Design the load-bearing chassis inside the sheet body of a four-wheeled outdoor robot (90 kg design mass, 120 a year). Datum: the ground, midway between the axles; y runs backward.

- Body: 356 mm wide inside, its floor's top at z 73. Shims of 1 mm go between body and chassis at each wheel.
- Wheel units: axes at y ±145, z 120, both sides. Each has a 60 mm spigot and four M6 screws on an 80 mm circle, at 45°. Wheel load, turning on a ramp: 368 N up and 258 N sideways at the tyre, 230 mm from the middle.
- Four motor drivers on the inner walls at y ±46, each on two M4 studs at z 91 and 219.
- Battery, 176 × 330 mm, centred on y −80, enters from below on a screwed plate of 254 × 458 mm, centred on y −50. Sensor connections come up through that plate: an 8 mm socket at (−95, −145) and a lead in a 14 mm grommet at (95, 145).
- Two welded cross walls at y −260 and 200 carry an equipment tray at z 258.

Everything heavy hangs on two side walls and a floor, so one folded channel does the job: 3 mm S235, laser cut, bent twice and zinc plated after the cross walls are welded in. It is 354 mm wide, which leaves the 1 mm for shims on each side. It runs from y −280 to 230, past both cross walls, and up to z 258 to meet the tray.

A wheel's side load and overhang put 258 × 0.12 + 368 × 0.053 = 50 N m into the wall, about 450 N on each M6 screw. The wheel bores are 60.3 mm for the 60 mm spigots.

The floor opening is 212 × 416 mm. That gives the battery 18 mm on each side and still clears both sensor connections. Fourteen holes round it take M5 clinch nuts, so the plate is screwed up from below with nobody holding a nut. A strip of floor 71 mm wide remains along each side.

The part in build123d (millimetres):

```python
"""Frame."""

from math import cos, radians, sin, tan
from build123d import *

CLEAR = {3: 3.4, 4: 4.5, 5: 5.5, 6: 6.6}
CLINCH_HOLE = {3: 4.2, 4: 5.4, 5: 6.4, 6: 8.7}
SKIN, SEAM = 2, 0.3  # body sheet; what each edge of a welded seam stands back
STEEL = 3  # frame sheet
TUB_HALF = 180
FLOOR_Z = 71
BELLY_OPENING = (212, 416)
BELLY_Y = -50
BELLY_SCREW_OUT = 12
BELLY_PITCH = 88
WHEELBASE = 290
TYRE_D = 240
AXLE_Z = TYRE_D / 2
HOUSING_D = 60
HOUSING_BOLTS = 80
WALL_SHIM = 1
TUB_INNER = TUB_HALF - SKIN
FRAME_HALF, FRAME_ENDS, FRAME_Z, FRAME_TOP = TUB_INNER - WALL_SHIM, (-280, 230), FLOOR_Z + SKIN, 258
DECK_Z = FRAME_Z + STEEL
DRIVER_Y = 46
DRIVER_Z = 155
DRIVER_EARS = 128
HIGH = (Align.CENTER, Align.CENTER, Align.MAX)


def ring(d, count, start=0):
    """Points on a bolt circle."""
    return [(d / 2 * cos(radians(start + 360 * k / count)), d / 2 * sin(radians(start + 360 * k / count))) for k in range(count)]


def grid(w, h, x=0, y=0):
    """The corners of a rectangle about (x, y)."""
    return [(x + i * w / 2, y + j * h / 2) for j in (-1, 1) for i in (-1, 1)]


def pair(span, x=0, y=0):
    return [(x, y - span / 2), (x, y + span / 2)]


def level(z):
    return Plane.XY.offset(z)


def flank(x):
    """The face at x that looks along +x; its own axes are the piece's y and z."""
    return Plane.YZ.offset(x)


def slab(plane, outline, amount, radius=0, mode=Mode.ADD):
    """Extrudes a polygon, with rounded corners if asked."""
    with BuildSketch(plane) as section:
        Polygon(*outline, align=None)
        if radius:
            fillet(section.vertices(), radius)
    extrude(section.sketch, amount, dir=plane.z_dir, mode=mode)


def window(plane, w, h, depth, at=(0, 0), radius=4):
    """A rectangular opening, from the plane inward."""
    a, b, d, c = grid(w, h, *at)
    slab(plane, [a, b, c, d], -depth, radius, Mode.SUBTRACT)


def holes(plane, points, d, depth):
    """Round holes, from the plane inward."""
    with Locations(plane), Locations(*points):
        Cylinder(d / 2, depth, align=HIGH, mode=Mode.SUBTRACT)


def edges_of(facet):
    return list(zip(facet, facet[1:] + facet[:1]))


def normal_of(facet):
    return sum((a.cross(b) for a, b in edges_of(facet)), Vector()).normalized()


def inset(corners, normal, setbacks):
    """A plane polygon with each edge moved inward by its own setback."""
    inward = [normal.cross(b - a).normalized() for a, b in edges_of(corners)]
    moved = []
    for k, corner in enumerate(corners):
        m, n, p, q = inward[k - 1], inward[k], setbacks[k - 1], setbacks[k]
        c = m.dot(n)
        moved.append(corner + m * ((p - c * q) / (1 - c * c)) + n * ((q - c * p) / (1 - c * c)))
    return moved


def folded(facets, outward, t=SKIN, lands=(), others=()):
    """Folded sheet, bent at a radius of t. facets: corners of the outer faces; each folds from the first one before it
    with which it shares an edge, and other shared edges are open seams. outward: the side on which the first is seen.
    Edges that lie in one of the planes 'lands' are cut back until the sheet stands on that plane.
    others: facets of the sheets that are welded to this one, corner to corner."""
    own, facets = len(facets), [[Vector(p) for p in facet] for facet in (*facets, *others)]
    if normal_of(facets[0]).dot(Vector(outward)) < 0:
        facets[0].reverse()
    folds = []
    for k, facet in enumerate(facets[1:], 1):
        j, a, b = next((j, a, b) for j in range(k) for a, b in edges_of(facets[j]) if a in facet and b in facet)
        if (a, b) in edges_of(facet):
            facet.reverse()
        if k < own:
            folds.append((j, k, a, b))
    normals = [normal_of(facet) for facet in facets]

    def angle(j, k, a, b):
        return normals[j].get_signed_angle(normals[k], b - a)

    def setback(j, a, b):
        for k, other in enumerate(facets):
            if (b, a) in edges_of(other):
                half = tan(radians(angle(j, k, a, b)) / 2)
                if any({j, k} == {p, q} for p, q, *_ in folds):
                    return 2 * t * half if half > 0 else -t * half
                return (SEAM if k < own else 0.02) + t * max(half, 0)
        for land in lands:
            if all(abs(land.to_local_coords(p).Z) < 1e-6 for p in (a, b)):
                return max(t * normals[j].dot(land.z_dir), 0) / normals[j].cross(b - a).normalized().dot(land.z_dir)
        return 0

    flats = [inset(f, normals[j], [setback(j, a, b) for a, b in edges_of(f)]) for j, f in enumerate(facets[:own])]
    with BuildPart() as sheet:
        for flat, normal in zip(flats, normals):
            extrude(Face(Wire.make_polygon(flat)), t, dir=-normal)
        for j, k, a, b in folds:
            way, turn = (b - a).normalized(), angle(j, k, a, b)
            p, q = edges_of(flats[j])[facets[j].index(a)]
            r, s = edges_of(flats[k])[facets[k].index(b)]
            start, end = p + way * max((s - p).dot(way), 0), q + way * min((r - q).dot(way), 0)
            section = Face(Wire.make_polygon([start, end, end - normals[j] * t, start - normals[j] * t]))
            centre = start - normals[j] * (2 * t if turn > 0 else -t)
            revolve(section, Axis(centre, way if turn > 0 else -way), abs(turn))
    return sheet.part


def channel(section, y0, y1):
    """Facets of a bent strip from y0 to y1, through the corners (x, z) of its outer face."""
    return [[(a[0], y0, a[1]), (b[0], y0, b[1]), (b[0], y1, b[1]), (a[0], y1, a[1])] for a, b in zip(section, section[1:])]


AXLES = [(y, AXLE_Z) for y in (-WHEELBASE / 2, WHEELBASE / 2)]
AXLE_SCREWS = [(y + u, z + v) for y, z in AXLES for u, v in ring(HOUSING_BOLTS, 4, 45)]
BELLY_ROWS = [size + 2 * BELLY_SCREW_OUT for size in BELLY_OPENING]
BELLY_SCREWS = [*[p for k in (1, 3, 5) for p in grid(BELLY_ROWS[0], k * BELLY_PITCH, 0, BELLY_Y)], *pair(BELLY_ROWS[1], 0, BELLY_Y)]


def belly_opening(z, t, screw_hole):
    window(level(z), *BELLY_OPENING, t, (0, BELLY_Y), 10)
    holes(level(z), BELLY_SCREWS, screw_hole, t)


DRIVER_STUDS = [p for y in (-DRIVER_Y, DRIVER_Y) for p in pair(DRIVER_EARS, y, DRIVER_Z)]

left, floor, right = channel([(-FRAME_HALF, FRAME_TOP), (-FRAME_HALF, FRAME_Z), (FRAME_HALF, FRAME_Z), (FRAME_HALF, FRAME_TOP)], *FRAME_ENDS)
with BuildPart() as frame:
    add(folded([floor, left, right], (0, 0, -1), STEEL))
    for points, d in ((AXLES, HOUSING_D + 0.3), (AXLE_SCREWS, CLEAR[6]), (DRIVER_STUDS, 4)):
        holes(flank(FRAME_HALF), points, d, 2 * FRAME_HALF)
    belly_opening(DECK_Z, STEEL, CLINCH_HOLE[5])

result = frame.part
```
